A small servo tilts a drone's camera through two gears. This is the gear on the servo. Origin on the servo's axis; y points out of its output.

- The servo comes with a bar horn, 14 x 5 mm with round ends and 1.5 mm thick, lying from y = 7.5 to 9. An M2 thread runs down its axis.
- The mating gear has 24 teeth, module 1, 20 degrees, each 0.1 mm thin. It turns on a parallel axis 24 mm away, and lies from y = 9.65 to 11.7.
- Both gears turn through the same angle.
- A fixed cheek begins at y = 12, with a 6 mm hole on the axis. The servo's own housing ends at y = 5.
- Torque up to 0.18 N m, both ways, with about 0.2 mm of backlash.
- Dust, -10 to 40 °C, no regular greasing. 100 a year.

Equal angles and a 24 mm centre distance settle the teeth: 24 of module 1. They are 2 mm wide, from y = 9.7 to 11.7, which leaves 0.3 mm to the cheek. Thinning each tooth by 0.1 mm makes up the 0.2 mm of backlash with its mate.

A printed gear can't copy the servo's fine spline well, so it takes its drive from the horn. An 18 mm hub on the servo side has a pocket, printed at 13.8 x 4.8 mm and 1.5 mm deep, that is pushed over the bar. The bar's long sides carry the torque, and a single M2 screw through a 2.4 mm hole only holds the gear on. Its head has the cheek's hole to turn in.

A pocket that drops freely over the bar would miss the backlash asked for. With 0.15 mm of play on each side of the bar, the gear could rock 1.9 degrees each way, which is 0.8 mm at the pitch circle, on top of the 0.2 mm between the teeth. The same play at the bar's ends would let the gear slide 0.3 mm along it, which the screw's loose hole doesn't stop. So the pocket is printed 0.2 mm shorter and narrower than the bar, and then pared evenly to a push fit on the bar's sides and ends. That leaves only the 0.2 mm between the teeth.

PA12 runs dry against a like gear at this slow duty. At 0.18 N m the tooth force is 15 N. With all of it at the tip of one tooth, which is 1.64 mm thick at the root, the bending stress there is about 33 MPa, against some 45 MPa that printed PA12 bears. Sharp root corners would raise the stress locally, so they have a 0.3 mm radius.

CAD program (FreeCAD, mm):

```python
"""Servo gear. Sits over the servo's horn. The origin is on the servo's axis."""

import math
import FreeCAD as App
import Part
from FreeCAD import Vector

SIDES = (1, -1)
M2_CLEAR = 2.4
HORN_STOCK = 0.2  # the pocket is printed this much smaller than the bar, then pared to a push fit
ROOT_ROUND = 0.3
MODULE, TEETH, PRESSURE_ANGLE, BACKLASH, GEAR_Y, GEAR_W = 1, 24, 20, 0.2, 9.7, 2
HORN = (14, 5, 1.5)
HORN_Y = 7.5
GEAR_HUB_D = 18
Y_AXIS = Vector(0, 1, 0)


def polar(angle, r):
    """The point r out along the direction at that angle."""
    return Vector(r * math.cos(math.radians(angle)), 0, r * math.sin(math.radians(angle)))


def gear_outline(y):
    """An involute spur gear about the y axis, with a tooth toward +x."""
    pitch = MODULE * TEETH / 2
    base, root, tip = pitch * math.cos(math.radians(PRESSURE_ANGLE)), pitch - 1.25 * MODULE, pitch + MODULE
    involute = lambda r: math.tan(math.acos(base / r)) - math.acos(base / r)
    half = lambda r: math.degrees((math.pi * MODULE - BACKLASH) / 4 / pitch + involute(pitch) - involute(r))
    edges = []
    for a in range(0, 360, 360 // TEETH):
        rise = [polar(a - half(r), r) for r in (base, pitch, tip)]
        fall = [polar(a + half(r), r) for r in (tip, pitch, base)]
        foot = polar(a + half(base), root)
        edges += [
            Part.LineSegment(polar(a - half(base), root), rise[0]).toShape(),
            Part.Arc(*rise).toShape(),
            Part.LineSegment(rise[-1], fall[0]).toShape(),
            Part.Arc(*fall).toShape(),
            Part.LineSegment(fall[-1], foot).toShape(),
            Part.LineSegment(foot, polar(a + 360 / TEETH - half(base), root)).toShape(),
        ]
    return Part.Face(Part.Wire(edges)).translated(Vector(0, y, 0))


def slot_outline(length, width, y):
    """A slot with round ends, centred on the y axis and long in z."""
    r, h = width / 2, (length - width) / 2
    edges = []
    for s in SIDES:
        edges.append(Part.LineSegment(Vector(s * r, y, -s * h), Vector(s * r, y, s * h)).toShape())
        edges.append(Part.Arc(Vector(s * r, y, s * h), Vector(0, y, s * (h + r)), Vector(-s * r, y, s * h)).toShape())
    return Part.Face(Part.Wire(edges))


gear = gear_outline(GEAR_Y + GEAR_W).extrude(Vector(0, -GEAR_W, 0))
# Of the edges along y, only those in the root corners lie so near the axis
corners = [
    e for e in gear.Edges
    if e.BoundBox.YLength > GEAR_W / 2
    and math.hypot(e.CenterOfMass.x, e.CenterOfMass.z) < MODULE * (TEETH / 2 - 1)
]
gear = gear.makeFillet(ROOT_ROUND, corners)

hub = Part.makeCylinder(GEAR_HUB_D / 2, GEAR_Y - HORN_Y, Vector(0, HORN_Y, 0), Y_AXIS)
gear = gear.fuse(hub).removeSplitter()

pocket = slot_outline(HORN[0] - HORN_STOCK, HORN[1] - HORN_STOCK, HORN_Y).extrude(Vector(0, HORN[2], 0))
gear = gear.cut(pocket)

hole = Part.makeCylinder(M2_CLEAR / 2, GEAR_Y + GEAR_W - HORN_Y, Vector(0, HORN_Y, 0), Y_AXIS)
gear = gear.cut(hole)

result = gear
Part.show(result)
```
